We need 14,400 a year of a very small part: the closure for the lower end of a magnet rod, 24 rods to an instrument.

The rod's jacket is a stainless 304 tube, 4.0 mm outside and 3.2 mm inside, cut square. A magnet, 3.0 mm in diameter, is pushed in from the other end afterwards and rests against your part. It loses strength above 150 °C. The rod works inside a plastic sleeve with 0.3 mm a side and stops 0.5 mm above its floor, so nothing may stick out beyond the tube's end or its outside.

Beads are collected through this end, so the magnet should sit as near to it as possible. Reagent vapour and ethanol must never reach the magnet, which would rust. The only load is the magnet's touch.

The closure must be tight for good, thin and flush. Glue could leak in time and a pressed plug would need length, so I weld a plain disc into the tube's mouth. The same stainless 304 as the tube makes the weld simple and rustproof.

The disc is 3.15 mm across, which drops into the 3.2 mm bore with 0.025 mm a side, a gap that a laser weld can close without filler. It is 0.4 mm thick, the same as the tube's wall, so both edges melt alike, and the magnet stands only 0.4 mm from the rod's end.

Welding comes before the magnet goes in, which keeps the heat away from it. Discs are laser-cut from foil and tumbled to take off the burr, since a burr would hold them out of the bore.

CAD program (CadQuery, mm):

```python
"""Rod cap."""

import cadquery as cq

SPIGOT_D = 3.15
CAP_T = 0.4

result = cq.Workplane("XY").circle(SPIGOT_D / 2).extrude(CAP_T)
```
